- The body of a piston-filled desk pen. Datum: its front end.
- Front: a grip 9.2 mm across screws in, M7.5 × 0.5, 6.4 mm long. A 2 mm washer, squeezed to 1.6 mm, needs a wall at 8. The feed's 2.8 mm heel passes through.
- Reservoir: clear polycarbonate, from 9.5 to 49.5. It is 8 mm across at the ends and 8.5 mm at 23. Six panes, 2 mm wide, stand out from it between 10 and 23 and must show the ink at the surface.
- The piston can press on the wall with about 90 N.
- Rear, at 72: a bush with a left-hand M8 × 0.5 thread, 9.5 mm long, and a 6.8 mm nose reaching 21.5 mm in. The filling knob, 10.4 mm across, closes on the end face.
- The first 8 mm stand inside a 10.5 mm socket bore.
- 10,000 a year.

Ink must not creep between barrel and reservoir, so ABS is moulded straight over the polycarbonate, and the two fuse. The reservoir's 8.5 mm waist locks it lengthways and the panes lock it against turning. The mould shuts on the panes, so they stay clear.

A wall 1.5 mm thick with a 3.4 mm hole parts the grip's thread from the reservoir. It backs the washer and stops the piston: 90 N sheared round the 6.5 mm bore is 90 / (π × 6.5 × 1.5) = 3 MPa.

The front band is 9.5 mm across, 0.5 mm clear of the socket all round, and has ten fine grooves. Behind it the barrel swells to 10.8 mm and returns to 10.4 mm at the knob. This keeps about 1 mm of ABS over the reservoir's waist and 1.2 mm round the rear thread.

Behind the reservoir the bore opens from 7 to 7.5 mm, to free the core and clear the bush's nose. Both ends are tapped, and the outside is polished.

CAD program (FreeCAD, mm):

```python
"""Barrel."""

import math

import FreeCAD as App
import Part
from FreeCAD import Vector

PLAY = 0.2
DRAFT = 0.55
DRILL_POINT = 0.3
RUN_OUT = 1.2
BARREL_AT = 32
TAIL_AT = 104
FINE = 0.5
GRIP_D = 9.2
SPIGOT_M, SPIGOT_L, SPIGOT_CBORE, WALL_Z, WALL_T, WALL_HOLE = 7.5, 6.4, 7.8, 8, 1.5, 3.4
BAND_D, BAND_L, RIBS, RIB_PITCH, RIB_DEPTH, RIB_R = 9.5, 8.7, 10, 0.75, 0.1, 0.4
FRONT_D, BARREL_D, BELLY, SEAM_D, SEAM = 9.9, 10.8, (44, 56), 10.4, 0.1
PANES, PANE_W, PANE_END, PANE_L = 6, 2, 13.5, 13
TANK_D = 8
TANK_WAIST = 8.5
TANK_L = 40
BUSH_M = 8
BUSH_IN = 9.5
GUIDE_D = 6.8
BARREL_L = TAIL_AT - BARREL_AT
TANK_Z = WALL_Z + WALL_T
GRIP_HOLE = SPIGOT_M, SPIGOT_M - FINE, SPIGOT_L + 0.6, WALL_Z
BUSH_HOLE = BUSH_M, BUSH_M - FINE, BUSH_IN + 0.8, BUSH_IN + 1.8

ORIGIN = Vector(0, 0, 0)
AXIS = Vector(0, 0, 1)


def point(d, z):
    """The point of a half section at a diameter and height."""
    return Vector(d / 2, 0, z)


def half(*points):
    """A half section through (diameter, z) points, to revolve about Z."""
    corners = [point(d, z) for d, z in points]
    return Part.Face(Part.makePolygon(corners + corners[:1]))


def tapped(m, drill, thread_depth, drill_depth):
    """Half section of a blind tapped hole that ends in the drill's point."""
    return half((0, 0), (m, 0), (m, thread_depth), (drill, thread_depth), (drill, drill_depth), (0, drill_depth + DRILL_POINT * drill))


def belly_arc_middle(rise, run):
    """Diameter at the middle of an arc that leaves the belly parallel to the axis, and its distance along the axis."""
    radius = (rise**2 + run**2) / (2 * rise)
    angle = math.asin(run / radius) / 2
    return BARREL_D - 2 * radius * (1 - math.cos(angle)), radius * math.sin(angle)


def barrel_body():
    """The solid form of the barrel: a ribbed band, then a belly between two arcs."""
    start = point(0, 0)
    edges = []

    def line_to(end):
        edges.append(Part.LineSegment(start, end).toShape())
        return end

    def arc_to(middle, end):
        edges.append(Part.Arc(start, middle, end).toShape())
        return end

    start = line_to(point(GRIP_D, 0))
    start = line_to(point(BAND_D, 0.3))

    # grooves between the ribs
    groove = math.sqrt(RIB_R**2 - (RIB_R - RIB_DEPTH) ** 2)
    for i in range(RIBS):
        z = BAND_L / 2 + (i - (RIBS - 1) / 2) * RIB_PITCH
        start = line_to(point(BAND_D, z - groove))
        start = arc_to(point(BAND_D - 2 * RIB_DEPTH, z), point(BAND_D, z + groove))

    start = line_to(point(BAND_D, BAND_L))
    start = line_to(point(FRONT_D, BAND_L + 0.3))

    # the front arc runs out parallel to the axis at the belly
    d, along = belly_arc_middle((BARREL_D - FRONT_D) / 2, BELLY[0] - (BAND_L + 0.3))
    start = arc_to(point(d, BELLY[0] - along), point(BARREL_D, BELLY[0]))
    start = line_to(point(BARREL_D, BELLY[1]))
    d, along = belly_arc_middle((BARREL_D - SEAM_D) / 2, BARREL_L - BELLY[1])
    start = arc_to(point(d, BELLY[1] + along), point(SEAM_D, BARREL_L))

    start = line_to(point(0, BARREL_L))
    line_to(point(0, 0))
    return Part.Face(Part.Wire(edges)).revolve(ORIGIN, AXIS, 360)


def pane_outline(length, width, z):
    """A rectangle across the barrel's wall, centred on the front diameter."""
    x, y = length / 2, width / 2
    corners = [(-x, -y), (x, -y), (x, y), (-x, y), (-x, -y)]
    return Part.makePolygon([Vector(FRONT_D / 2 + dx, dy, z) for dx, dy in corners])


def tank_body():
    """The reservoir's outside with its panes left tall, drafted both ways from their rear end."""
    body = half((0, 0), (TANK_D, 0), (TANK_WAIST, PANE_END), (TANK_D, TANK_L), (0, TANK_L)).revolve(ORIGIN, AXIS, 360)
    draft = 2 * PANE_L * math.tan(math.radians(DRAFT))
    pane = Part.makeLoft([
        pane_outline(BARREL_D - TANK_D, PANE_W, PANE_END),
        pane_outline(BARREL_D - TANK_D - draft, PANE_W - draft, PANE_END - PANE_L),
    ], True)
    for i in range(PANES):
        body = body.fuse(pane.rotated(ORIGIN, AXIS, i * 360 / PANES))
    return body


threads = True

m, core, thread_depth, _ = GRIP_HOLE
barrel = barrel_body()
barrel = barrel.makeChamfer(SEAM, [e for e in barrel.Edges if e.CenterOfMass.z > BARREL_L - 0.01])
barrel = barrel.cut(tank_body().translated(Vector(0, 0, TANK_Z)))
barrel = barrel.cut(
    half((0, 0), (core + PLAY, 0), (core, WALL_Z), (WALL_HOLE, WALL_Z), (WALL_HOLE, TANK_Z + TANK_L),
         (GUIDE_D + PLAY, TANK_Z + TANK_L), (BUSH_HOLE[1], BARREL_L), (0, BARREL_L)).revolve(ORIGIN, AXIS, 360)
)
if threads:
    barrel = barrel.cut(Part.makeCylinder(m / 2, thread_depth))
    barrel = barrel.cut(Part.makeCylinder(SPIGOT_CBORE / 2, RUN_OUT))
    bush_hole = tapped(*BUSH_HOLE).revolve(ORIGIN, AXIS, 360)
    barrel = barrel.cut(bush_hole.rotated(ORIGIN, Vector(1, 0, 0), 180).translated(Vector(0, 0, BARREL_L)))

result = barrel
Part.show(result)
```
